Please design the piece that closes the bottom of a machine table's leg and takes its levelling foot. The leg is a square steel tube, 50.8 mm outside with a 2 mm wall, cut square. The foot has an M10 stud on the leg's centreline, threaded over 51 mm, and is turned from below to level the table. Floors are out by up to 25 mm, and the stud must keep full hold at that height.

One foot may carry 2 kN straight down when the floor rocks the table onto two legs. The room is dry and dusty. Nothing may stand out beyond the leg's sides, where people's shoes go. Each table has four legs, so 1,200 a year.

A flat square does the whole job: it closes the tube and is the nut for the stud. It is laser cut from 10 mm S235, tapped M10 in the middle, welded to the leg, ground flush at the weld and painted with it.

The thickness comes from the thread. Ten millimetres gives one diameter of engagement and leaves 41 mm of the stud's thread for levelling, against the 25 mm asked. Bending is no issue: as a strip across the tube's 46.8 mm opening, 2 kN gives 23 N m on a section of 38.8 x 10 mm beside the hole, 36 MPa.

The sides are 48.8 mm, 2 mm less than the leg. That leaves a 1 mm ledge all round on the tube's end for the fillet weld, so the plate itself stays inside the leg's outline. A MIG fillet is about 3 mm wide, though, and left as welded on this ledge it could stand out up to 2 mm beyond the leg's sides, so it is ground flush with them before painting. The 1 mm fillet that is left is enough, as the load presses the plate against the tube's end. The corners have a 4 mm radius.

CAD program (build123d, mm):

```python
"""Foot plate."""

from typing import NamedTuple
from build123d import *

Z = Vector(0, 0, 1)
PITCH = {4: 0.7, 5: 0.8, 6: 1, 8: 1.25, 10: 1.5, 12: 1}  # coarse pitches, but for M12 the fine M12 x 1


class Bore(NamedTuple):
    """A hole from its mouth inward; depth is that of the full diameter, or of the thread."""
    at: tuple
    along: Vector
    d: float
    depth: float
    kind: str = "drill"  # drill, ream or tap
    blind: bool = False
    sink: float = 0


class Plate(NamedTuple):
    """A flat piece: corners (x, y, radius) and through holes (x, y, d), about its middle plane."""
    thick: float
    corners: list
    holes: list = []
    bores: list = []


def oblong(length, width, radius):
    return [(-length / 2, -width / 2, radius), (length / 2, -width / 2, radius),
            (length / 2, width / 2, radius), (-length / 2, width / 2, radius)]


LEG = 50.8
FOOT_T = 10
# The plate leaves a 1 mm ledge for the weld, which is ground flush with the leg's sides
FOOT_PLATE = Plate(FOOT_T, oblong(LEG - 2, LEG - 2, 4), bores=[Bore((0, 0, FOOT_T / 2), -Z, 10, FOOT_T, "tap")])


def outline(corners, holes=(), plane=Plane.XY):
    """A polygon with rounded corners, less round holes (x, y, d) and slots along x (x, y, d, play)."""
    with BuildSketch() as sketch:
        Polygon(*[c[:2] for c in corners], align=None)
        for x, y, radius in (c for c in corners if len(c) == 3):
            fillet(sketch.vertices().sort_by_distance((x, y, 0))[0], radius)
        for x, y, d, *play in holes:
            with Locations((x, y)):
                if any(play):
                    SlotCenterToCenter(play[0], d, mode=Mode.SUBTRACT)
                else:
                    Circle(d / 2, mode=Mode.SUBTRACT)
    return plane * sketch.sketch


def core_depth(hole):
    """How deep the tap drill's full diameter goes."""
    return hole.depth + 1.6 * PITCH[hole.d]


def drill(bores):
    cutters = []
    for hole in bores:
        r = hole.d / 2
        side = [(hole.sink / 2, 0), (r, hole.sink / 2 - r)] if hole.sink else [(r, 0)]
        side += [(r, hole.depth), (0, hole.depth)]
        if hole.blind and hole.kind == "tap":
            core = r - PITCH[hole.d] / 2
            side[-1:] = [(core, hole.depth), (core, core_depth(hole)), (0, core_depth(hole) + 0.6 * core)]
        elif hole.blind:
            side[-1] = (0, hole.depth + 0.6 * r)
        section = outline([(0, 0)] + side, plane=Plane.XZ).face()
        cutters.append(Plane(hole.at, z_dir=hole.along) * Solid.revolve(section, 360, Axis.Z))
    if cutters:
        add(cutters, mode=Mode.SUBTRACT)


plate = FOOT_PLATE

with BuildPart() as piece:
    extrude(outline(plate.corners, plate.holes), plate.thick / 2, both=True)
    drill(plate.bores)

result = piece.part
```
